Two slots, each 16 mm wide and 1,250 long, run along the top of a robot's linear axis. We need a strip for each edge of each slot, to keep dust and dropped screws out while the slider's fins pass.

Take y from the slot's edge towards its middle, and z up. The edge has a groove: its mouth spans z −1 to 1.4 and is 1.5 deep. Behind it a pocket spans z −2.3 to 2.5 and reaches y −4.5. The cover's top is at z 9.

The fin is 12 wide, so its side passes at y 2. Its ends taper over 14 mm to a 1 mm nose. It runs both ways at up to 830 mm/s, two shifts a day, and drag should stay low. Some grease is about. 1,200 strips a year.

The strip has to bend aside at every pass and spring back, so it is extruded in TPU, which resists wear and grease, and cut to length.

A foot 2.6 × 4 mm slides into the pocket from the end and can't pull out through the 2.4 mm mouth. From it a neck 1 mm thick leads to a lip of the same thickness, so both bend as one and press lightly on the fin. The mouth leaves 1.4 mm above the neck for that movement.

The lip climbs to the slot's middle at y 8, where it meets the opposite one like a roof, and things that fall on it slide towards the slot's edges, away from the joint. When the fin comes, its nose parts the two lips. They stand up in the 2 mm between slot edge and fin, which a 1 mm lip fits. That leaves only 1 mm behind the lip, so a dropped screw that lies there, 3 mm thick for an M3, can jam the fin or tear the strip: stop the axis and pick it out before the fin comes.

CAD program (build123d, mm):

```python
"""X sealing strip."""

from collections import namedtuple
from functools import cache
from build123d import *

PROUD = 0.8  # a bearing pair stands out of its seat, so that the retainer clamps the narrowest pair too; its screws are drawn evenly to 0.6 N m
Bearing = namedtuple("Bearing", "bore outside width")
B6002 = Bearing(15, 32, 9)
B7002 = Bearing(15, 32, 9)
Servo = namedtuple("Servo", "side length encoder flange pilot circle screw shaft shaft_l plug rotor")
SERVO_400 = Servo(60, 115, 30, 7, 50, 70, 5, 14, 30, 20, 34)
BallScrew = namedtuple("BallScrew", "d lead thread nut_d nut_l flange_d flange_t flats circle bolt fixed tail drive_d")
SCREW_X = BallScrew(20, 40, 1223, 39, 37, 62, 10, 46, 50, 5, B7002, B6002, 12)  # the long leads of X and Y keep these screws under their whirling speed
LOCK_THREAD_L = 11
DRIVE_END_L = 20
SHAFT_GAP = 3.5
Guide = namedtuple("Guide", "width high waist screw sink top gap block_w block_l steel_l along across")
GUIDE_20 = Guide(20, 17.5, 14.6, 5, 8.5, 30, 4.6, 44, 77.5, 50.5, 36, 32)
RAIL_GAP = 10
BUFFER_L = 20
SLOT = 16
WING = 11
OVERRUN, TRIP = 8, 1  # past each end of the stroke: where the buffer touches, and where the limit sensor switches
STRIP_T = 2
LIP_T = 1  # a strip's lip and its neck, which bend as one and lie lightly on the fin
STRIP_RIB_H = 13.5
NUT_RECESS = 7
FLAG_T = 1.5
FLAG_FOOT = 20


class Module:
    def __init__(self, **sizes):
        self.__dict__.update(sizes)
        self.length = self.end - self.start
        self.foot = self.rail + self.guide.width / 2  # the shoulders that locate rails and bearing blocks
        self.deck = self.seat + self.guide.top
        self.gallery = self.deck + WING / 2
        self.wing = self.rail + self.guide.block_w / 2 + (self.grip < WING)  # wider round sunk screws
        self.ribs = self.high - STRIP_RIB_H
        self.tail = self.shoulder + self.screw.thread
        self.stop = self.tail - NUT_RECESS  # the tail block's face
        self.block_l = 2 * self.screw.fixed.width + LOCK_THREAD_L + DRIVE_END_L + SHAFT_GAP + SERVO_400.shaft_l - PROUD
        self.collar = self.shoulder + PROUD  # where the screw bears on its fixed bearings
        self.motor = self.shoulder - self.block_l
        self.first = self.shoulder + BUFFER_L + OVERRUN  # the slider's near face at the start of its stroke
        self.slider = self.first + self.posed
        self.range = [-self.posed - OVERRUN, self.stroke - self.posed + OVERRUN]
        self.rail_l = self.stop - self.shoulder - 2 * RAIL_GAP
        self.middle = (self.shoulder + self.stop) / 2
        self.feet = (self.first_foot, self.block_l - 12)
        self.greasing = self.first + self.stroke + self.slider_l / 2  # the slider's nipples at the end of its stroke
        self.sensors = [self.first - TRIP - FLAG_T, self.first + 60, self.first + self.stroke + TRIP + FLAG_FOOT]  # limit, home, limit


X = Module(name="X", half=90, high=90, corner=14, seam=44, start=8, end=1472, slot=58, stroke=1000, posed=822, cover_screws=33,
           channel=38, floor=10, bed=10, seat=14, step=14, ledge=17, rail=53, axis=48, shoulder=222, slider_l=160, keel=29, block_screw=6, first_foot=12,
           guide=GUIDE_20, screw=SCREW_X, grip=11, fin_screws=(20, 80, 140), fin_dowels=(50, 110), laps=6, nut_turn=0, nut_port=25, greased=(-1, 1))


def outline(points):
    """A face through corners (x, y) or (x, y, radius)."""
    turning = sum(a[0] * b[1] - b[0] * a[1] for a, b in zip(points, [*points[1:], points[0]]))
    with BuildSketch() as sketch:
        Polygon(*[p[:2] for p in (points if turning > 0 else points[::-1])], align=None)
        for x, y, radius in [p for p in points if len(p) > 2 and p[2]]:
            fillet(sketch.vertices().sort_by_distance((x, y, 0))[0], radius)
    return sketch.sketch


def prism(points, plane, start, end, mode=Mode.ADD):
    """Extrudes an outline between two heights over a plane."""
    extrude(plane.offset(start) * outline(points), amount=end - start, dir=plane.z_dir, mode=mode)


STRIP_SECTION = [(-4.1, -2), (-1.5, -2), (-1.5, -STRIP_T / 2), (0.6, -STRIP_T / 2), (SLOT / 2, 5.2), (SLOT / 2, 6.5), (0.2, LIP_T - STRIP_T / 2), (-1.5, LIP_T - STRIP_T / 2), (-1.5, 2), (-4.1, 2)]


@cache
def make_strip(m):
    with BuildPart() as strip:
        prism(STRIP_SECTION, Plane.YZ, 0, m.end - m.shoulder)
    return strip.part


result = make_strip(X)
```
